Sheets like this build the 108 mm long stator core of a 15 N·m servo motor. Datum: the shaft axis.

- Housing: aluminium, bore Ø121.96 to 122.00. It is shrunk on and must still grip at 110 °C, with the core at 112 °C.
- Rotor: eight poles, Ø76.5, giving about 0.87 T in the gap.
- Winding: twelve coils, one round each tooth, each a bundle of 64 strands of 0.85 mm wire. Slot liners are 0.5 mm thick. A needle 2 mm wide lays the wire from the bore.
- The winding machine must index the core from outside, and moulded end pieces need a keyed seat.
- Field changes at 100 Hz, so iron loss matters.
- 216 sheets a motor, 2,160,000 a year.

At two million sheets a year a progressive die is the only sensible tool. Electrical steel of 0.5 mm keeps eddy losses modest at 100 Hz, and 216 sheets make up the length.

The outside is Ø122.14, with tolerance only upward. Against the largest bore that is 0.14 tight cold. Unequal growth takes 0.122 of it when hot, so the housing still grips.

Teeth are 11 wide. Each gathers the flux of 20.4 mm of bore, which gives about 0.87 × 0.83 × 20.4 / 11 = 1.3 T, short of saturation. The ring behind the slots is 5.7 mm. Neighbouring teeth are 120 electrical degrees apart, so at its peak the ring carries 1/√3, or 0.58, of a tooth's flux. That gives 0.58 × 11 × 1.34 / 5.7 = 1.5 T, more than in the teeth but still short of saturation.

The bore of Ø78 leaves 0.75 mm to the rotor. The slot mouth is 3.2 wide and lets the 2 mm needle through with 0.6 each side.

Twelve notches, 4.2 wide, lie on the rim behind the teeth, where they take little from the flux path. They index the core and key the end pieces.

The model, in CadQuery:

```python
"""Stator lamination."""

from math import cos, radians, sin
import cadquery as cq

SHEET = 0.5
STATOR_D, STATOR_BORE = 122, 78
SHRINK_FIT = 0.14
TEETH, TOOTH_W, SLOT_FROM, SLOT_TO, SLOT_MOUTH, SLOT_CORNER = 12, 11, 40.5, 53.5, 3.2, 0.5
TOOTH_ANGLE = 360 / TEETH
NOTCH_W, NOTCH_R = 4.2, 58.8  # the winder indexes the core by its notches


def slot_line():
    """The outline of the slot that lies about +x."""
    c, s = cos(radians(TOOTH_ANGLE / 2)), sin(radians(TOOTH_ANGLE / 2))
    side = TOOTH_W / 2
    lower = [(x * c + side * s, side * c - x * s) for x in (SLOT_FROM, SLOT_TO)]
    upper = [(x, -y) for x, y in lower[::-1]]
    return [(SLOT_FROM / c, 0), *lower, (SLOT_TO / c, 0), *upper]


def slot_body():
    """One slot, with its mouth toward the axis."""
    mouth = cq.Workplane("XY").center(SLOT_FROM, 0).rect(6, SLOT_MOUTH).extrude(SHEET)
    return (
        cq.Workplane("XY")
        .polyline(slot_line())
        .close()
        .extrude(SHEET)
        .edges("|Z")
        .filter(lambda e: abs(e.Center().y) > 1)
        .fillet(SLOT_CORNER)
        .union(mouth)
    )


def stator_body(outer_r, inner_r):
    """A ring with twelve slots; a tooth lies on +x."""
    body = cq.Workplane("XY").circle(outer_r).circle(inner_r).extrude(SHEET)
    slot = slot_body()
    for i in range(TEETH):
        body = body.cut(slot.rotate((0, 0, 0), (0, 0, 1), (i + 0.5) * TOOTH_ANGLE))
    return body


lamination = stator_body((STATOR_D + SHRINK_FIT) / 2, STATOR_BORE / 2)
notch = cq.Workplane("XY", origin=(NOTCH_R, 0, 0)).box(5, NOTCH_W, SHEET, centered=(False, True, False))
for i in range(TEETH):
    lamination = lamination.cut(notch.rotate((0, 0, 0), (0, 0, 1), i * TOOTH_ANGLE))

result = lamination
```
